- Closes a camera housing from below, carries a circuit board and ties the camera to an acrylic shelf. Zero is the shelf's top, on the camera's axis.
- Housing: 94 across inside at the foot. Three blocks at radius 42 (0, 180 and 270 degrees) start at height 5 and have pilots for 2.9 tapping screws.
- Board: underside at 6.5, holes at (±35, 13), for 2.2 screws.
- Shelf: 5 thick, with 3.5 holes at (±28, −22), reached only from below.
- Load: the camera's weight, about 3 N, and knocks while the robot drives.
- The underside must lie flat on the shelf. It is out of sight.
- One piece a year.

Seven posts of three heights on a thin disc suit a print, so this is sintered PA12. It stays unpainted, because nobody sees it.

The disc is 93.2 across and 2.5 thick, which leaves 0.4 all round inside the housing. Three 9 mm bosses rise to 5 and meet the housing's blocks. Their screws come from below into counterbores 2.8 deep, so the heads are covered once the camera stands on the shelf.

The two shelf posts are the tallest, at 11. A 13 mm screw through the 5 mm shelf then has 8 mm of nylon to bite in. The board sits on slimmer posts at 6.5, which leaves 4 mm above the disc for soldered pins. All pilots go right through, so loose powder falls out.

The part in CadQuery (millimetres):

```python
"""Camera bottom."""

from math import cos, radians, sin
import cadquery as cq

PILOT_22, PILOT_29 = 1.7, 2.3  # for tapping screws 2.2 and 2.9
BASE_COVER_R, BASE_COVER_T, BASE_BOLT_R, BASE_BOLT_ANGLES, BASE_PAD_H = 46.6, 2.5, 42, (0, 180, 270), 5
CAMERA_MOUNTS = [(-28, -22), (28, -22)]
PAN_BOARD_Z = 6.5
PAN_BOARD_BOLTS = [(-35, 13), (35, 13)]


def polar(radius, angle, centre=(0, 0)):
    return centre[0] + radius * cos(radians(angle)), centre[1] + radius * sin(radians(angle))


BASE_BOLTS = [polar(BASE_BOLT_R, a) for a in BASE_BOLT_ANGLES]

bottom = (
    cq.Workplane("XY")
    .circle(BASE_COVER_R).extrude(BASE_COVER_T)
    .pushPoints(BASE_BOLTS).circle(9 / 2).extrude(BASE_PAD_H)
    .pushPoints(CAMERA_MOUNTS).circle(7 / 2).extrude(11)
    .pushPoints(PAN_BOARD_BOLTS).circle(5.5 / 2).extrude(PAN_BOARD_Z)
    .pushPoints(BASE_BOLTS).circle(3.2 / 2).cutBlind(BASE_PAD_H)
    .pushPoints(BASE_BOLTS).circle(6 / 2).cutBlind(2.8)
    .pushPoints(CAMERA_MOUNTS).circle(PILOT_29 / 2).cutBlind(11)
    .pushPoints(PAN_BOARD_BOLTS).circle(PILOT_22 / 2).cutBlind(PAN_BOARD_Z)
)

result = bottom
```
